A small key lock blocks the sliding catch of a server bezel. Design the cam that its plug turns by 90°.

All sizes are from the lock's axis. The plug ends in a 3 mm square post, 1.1 mm high, with corners of 0.6 mm radius; an M2 screw with a 4 mm head clamps the cam on it. Locked, the cam points at the catch's wall, 8.3 mm away, and must leave it no more than 0.5 mm of travel. Unlocked, the cam stands crosswise, and the same wall comes up to 3.8 mm from the axis without touching. Side walls stand 8.6 mm off.

Someone forcing the button pushes the wall against the cam with 100 N, straight toward the axis. 200,000 a year, indoors.

The two positions of the wall set the outline. The nose reaches 8 mm, which leaves 0.3 mm when locked. The cam is 7 mm wide, so crosswise its flank stands 3.5 mm from the axis and clears the wall by 0.3 mm. The nose is rounded about the axis, so it keeps its gap while turning.

A flat shape like this is stamped from steel sheet, DC01, then tumbled and zinc plated. At 1.2 mm it is 0.1 mm thicker than the post is high, so the screw clamps the cam and not the post.

The square hole is 3.1 mm and leaves webs of 1.95 mm, 1.6 times the thickness, which suits piercing. The forced push presses the hole's edge on the post's flat, 1.8 × 1.1 mm, with 100 / 1.98 = 50 MPa. All outer corners are rounded, by 1 mm beside the nose and 2 mm at the heel.

The model, in FreeCAD:

```python
"""Cam."""

from math import cos, radians, sin, tan
import FreeCAD as App
import Part
from FreeCAD import Vector

POST_R = 0.6
CAM_HOLE = 3.1
CAM_R = 8
CAM_W = 7
CAM_T = 1.2
CAM_NOSE = 17


def rise(run, angle):
    return run * tan(radians(angle))


def upright_edges(shape):
    return [e for e in shape.Edges
            if abs(e.Vertexes[0].Z - e.Vertexes[-1].Z) > CAM_T / 2]


def edges_at_x(edges, x):
    return [e for e in edges if abs(e.Vertexes[0].X - x) < 1e-4]


def cam_body():
    """The cam without its hole; the nose is round about the lock's axis."""
    apex, half = CAM_R / cos(radians(CAM_NOSE)), CAM_W / 2
    cheek = apex - rise(half, CAM_NOSE)
    nose_x, nose_y = CAM_R * cos(radians(CAM_NOSE)), CAM_R * sin(radians(CAM_NOSE))
    sides = Part.makePolygon([
        Vector(-nose_x, -nose_y, 0),
        Vector(-cheek, -half, 0),
        Vector(half, -half, 0),
        Vector(half, half, 0),
        Vector(-cheek, half, 0),
        Vector(-nose_x, nose_y, 0),
    ])
    nose = Part.Arc(
        Vector(-nose_x, nose_y, 0),
        Vector(-CAM_R, 0, 0),
        Vector(-nose_x, -nose_y, 0),
    ).toShape()
    body = Part.Face(Part.Wire(sides.Edges + [nose])).extrude(Vector(0, 0, CAM_T))
    body = body.makeFillet(2, edges_at_x(upright_edges(body), half))
    return body.makeFillet(1, edges_at_x(upright_edges(body), -cheek))


hole = Part.makeBox(CAM_HOLE, CAM_HOLE, CAM_T, Vector(-CAM_HOLE / 2, -CAM_HOLE / 2, 0))
hole = hole.makeFillet(POST_R, upright_edges(hole))

result = cam_body().cut(hole)
Part.show(result)
```
